Landing gear for a 125 g indoor drone: two alike, one on each side. It takes rough landings, and has to pull off by hand, because it covers screws that are needed for repairs.

Datum: the drone's flat belly, z = 0, at the middle of one side; x points outward, y forward.
- Floor at z −42.
- Two sockets in the belly at y ±19.5. Each is 7 mm along x and 3.2 along y at its top, 0.15 wider each way at its mouth, 7 deep, with R0.45 corners. They are open above, with free space over them.
- The sockets lie 26 mm out from the drone's centre line, and its rotors are 70 mm out, so give it a wide stance.

Use is indoors and on grass, from 0 to 40 °C. 200,000 a year.

Pulled off by hand means a snap fit that lets go, and rough landings mean a springy plastic. Polypropylene does both, and moulding puts the snap into the same piece.

The skid is a hoop, 3.3 mm thick at the runner. Its legs spread from 19.5 mm at the sockets to about 33, then round into a runner that lies flat to 24 mm each way. They lean 8° outward, which widens the stance. Each leg deepens to 7 mm toward its root, where a landing bends it most. A collar seats on the belly.

Each peg is slit into two prongs whose barbs catch 0.4 mm over the socket's top. A prong is 0.95 mm thick and 5.5 long to the barb's crest, so it strains by 1.5 × 0.95 × 0.4 / 5.5² = 1.9%, which polypropylene stands many times. The barbs' backs slope at 60° to the peg, so a firm pull frees them. With a modulus of 1100 MPa, a prong takes 6.9 × 0.95² × 1100 × 0.019 / (6 × 5.5) = 3.9 N to bend aside. At a friction of 0.25 the slope turns that into (0.25 + 1.73) / (1 − 0.25 × 1.73) = 3.5 times as much pull: about 14 N a prong and 28 N a peg by estimate, which a hand manages one leg after the other. They have 0.25 mm of room above the socket, so they click in despite scatter.

The model, in FreeCAD:

```python
"""Skid. A splayed hoop whose legs deepen toward a peg at each end; z = 0 on the belly"""

import math
import FreeCAD as App
import Part
from FreeCAD import Vector

SEAM = 52  # above the floor
WALL = 0.9
BELLY = -10
SKID_Y = 19.5
SKID_SPLAY = 8
SKID_FOOT = 38
SKID_BEND = 9
SKID_D = 3.3
SKID_ROOT = 7
PEG, PEG_L, PEG_PLAY, PEG_DRAFT, PEG_COLLAR = (7, 3.2), 7, 0.1, 0.6, (8.6, 5, 2)
PEG_BARB, PEG_HEAD, PEG_SLIT, PEG_FORK, PEG_CORNER = 0.45, 1.8, 1.2, 2, 0.3
BARB_BACK, BARB_LAND = 60, 0.15  # the barb's back stands at this angle to the peg's axis
SNAP_ROOM = 0.25  # between the barbs and the top of their socket, with the collar seated


def tan(degrees):
    return math.tan(math.radians(degrees))


SKID_H = SEAM + BELLY - SKID_D / 2 - PEG_COLLAR[2]  # from under the collars to the runner's axis


def drafted(outline, reach):
    """A solid from x = -reach to reach, drafted both ways from its counterclockwise (y, z) outline at x = 0."""
    corners = [Vector(0, y, z) for y, z in outline]
    inward = [Vector(1, 0, 0).cross(b - a).normalize() for a, b in zip(corners, corners[1:] + corners[:1])]
    sections = []
    for x in (-reach, 0, reach):
        inset = abs(x) * tan(PEG_DRAFT)
        points = [
            c + (m + n) * (inset / (1 + m.dot(n))) + Vector(x, 0, 0)
            for c, m, n in zip(corners, inward[-1:] + inward[:-1], inward)
        ]
        sections.append(Part.makePolygon(points + points[:1]))
    return Part.makeLoft(sections, True, True)


def peg():
    """A flat peg, slit into two prongs whose barbs snap over the top of its socket. Their backs slope, so that a pull of the hand frees the skid, and with it the shell's screws over its legs."""
    length, half, ledge = PEG[0] - PEG_PLAY, (PEG[1] - PEG_PLAY) / 2, PEG_L + SNAP_ROOM
    crest = ledge + PEG_BARB / tan(BARB_BACK)
    side = [(half, -WALL), (half, ledge), (half + PEG_BARB, crest), (half + PEG_BARB, crest + BARB_LAND), (half - 0.2, PEG_L + PEG_HEAD)]
    blade = drafted(side + [(-y, z) for y, z in reversed(side)], length / 2)

    # the slit widens with the draft
    slit = []
    low, high = PEG_FORK + PEG_SLIT / 2, 2 * PEG_L
    for x in (-length, 0, length):
        r = PEG_SLIT / 2 + abs(x) * tan(PEG_DRAFT)
        arc = Part.Arc(Vector(x, -r, low), Vector(x, 0, low - r), Vector(x, r, low)).toShape()
        sides = Part.makePolygon([Vector(x, r, low), Vector(x, r, high), Vector(x, -r, high), Vector(x, -r, low)])
        slit.append(Part.Wire([arc] + sides.Edges))
    blade = blade.cut(Part.makeLoft(slit, True, True))

    # its corners clear the socket's round ones
    a, b, c = length / 2 + PEG_BARB, half + 2 * PEG_BARB, PEG_CORNER + 3 * PEG_BARB
    plan = [(a, c - b), (a, b - c), (a - c, b), (c - a, b), (-a, b - c), (-a, c - b), (c - a, -b), (a - c, -b)]
    points = [Vector(x, y, -2 * PEG_L) for x, y in plan]
    prism = Part.Face(Part.makePolygon(points + points[:1])).extrude(Vector(0, 0, 4 * PEG_L))
    return blade.common(prism)


splay = math.radians(SKID_SPLAY)
normal = Vector(math.cos(splay), 0, math.sin(splay))
drop = SKID_H / math.cos(splay)


def slant(across, up):
    """A point on the splayed plane of the hoop."""
    return Vector(-up * math.sin(splay), across, -PEG_COLLAR[2] + up * math.cos(splay))


root = slant(SKID_Y - (SKID_FOOT - SKID_Y) / drop, 1)
corner = slant(SKID_FOOT, -drop)
along = (corner - root).normalize()
angle = (root - corner).getAngle(Vector(0, -1, 0))
setback = SKID_BEND / math.tan(angle / 2)
foot = corner - along * setback
turn = App.Rotation(normal, along.cross(normal), along, "ZXY")

sections = []
for point, deep in ((root, SKID_ROOT), (foot, SKID_D)):
    edge = Part.Ellipse(Vector(0, 0, 0), deep / 2, SKID_D / 2).toShape()
    edge.Placement = App.Placement(point, turn)
    sections.append(Part.Wire([edge]))
leg = Part.makeLoft(sections, True, True)

circle = Part.makeCircle(SKID_D / 2)
circle.Placement = App.Placement(foot, turn)
centre = slant(SKID_FOOT - setback, SKID_BEND - drop)
bend = Part.Face(Part.Wire([circle])).revolve(centre, normal * -1, 180 - math.degrees(angle))

width, height = PEG_COLLAR[1:]
collar = drafted(
    [
        (SKID_Y - width / 2, -height),
        (SKID_Y + width / 2, -height),
        (SKID_Y + width / 2, 0),
        (SKID_Y - width / 2, 0),
    ],
    PEG_COLLAR[0] / 2,
)

half = leg.multiFuse([bend, collar, peg().translated(Vector(0, SKID_Y, 0))])
runner = Part.makeCylinder(SKID_D / 2, 2 * (SKID_FOOT - setback), slant(setback - SKID_FOOT, -drop), Vector(0, 1, 0))

result = half.multiFuse([runner, half.mirror(Vector(0, 0, 0), Vector(0, 1, 0))])
Part.show(result)
```
